Top layer of a control panel on a greenhouse machine: it must keep water out of the keys and still let a gloved finger work them.

Datum is the middle of the panel plate, 156 mm in u by 213 in v, to which the layer is stuck. The plate has four open wells, 25 mm in diameter, at u −33, v ±14 and ±63. In each, a switch's plunger ends level with the plate's top; it asks 3.5 N. Stiff key discs, 13 mm in diameter, will be stuck on above them.

A display lens, 25.8 × 61.8 with 2 mm corners, is centred at (8, 0) and stands 0.5 mm above the plate. Light pipes of 3.1 mm stand at (27, 68), (12, −66), (24, −66) and (36, −66). Sun, condensation and splashes of disinfectant; 400 a year.

A finger has 3.5 N to spend on the switch, so the cover must give way with far less. Thin rubber does: 0.5 mm EPDM, which stands sun and water. Between the key disc and the well's edge 6 mm of it is free to stretch. The force it takes is to be checked on a sample.

The film has no openings over the wells, and that is the seal. It measures 140 × 197, so at least 23 mm of it sticks to the plate between each outer well and the film's edge, and 3 mm between the two middle wells.

The only openings are a 26 × 62 window, 0.1 mm clear of the lens all round, and four 3.2 holes for the light pipes. At 0.5 mm the film lies flush with the lens, so no edge collects dirt. It is laser-cut from sheet with adhesive on its back, which needs no die.

The part in CadQuery (millimetres):

```python
"""Keypad film. Rubber: it seals the key wells, and sinks into them with less force than a switch asks."""

import cadquery as cq

KEYPAD_X = 138
FILM = (140, 197)
FILM_T = 0.5
LENS_X, LENS = 146, (26, 62)
LAMPS, LAMP_D = [(165, 68), (150, -66), (162, -66), (174, -66)], 3.2
size = FILM
t = FILM_T

lens = (
    cq.Workplane("XY")
    .box(*LENS, t, centered=(True, True, False))
    .edges("|Z")
    .fillet(2)
    .translate((LENS_X - KEYPAD_X, 0, 0))
)

sheet = (
    cq.Workplane("XY")
    .box(*size, t, centered=(True, True, False))
    .edges("|Z")
    .fillet(3)
    .cut(lens)
    .faces(">Z")
    .workplane(origin=(0, 0, 0))
    .pushPoints([(x - KEYPAD_X, y) for x, y in LAMPS])
    .hole(LAMP_D)
)

result = sheet
```
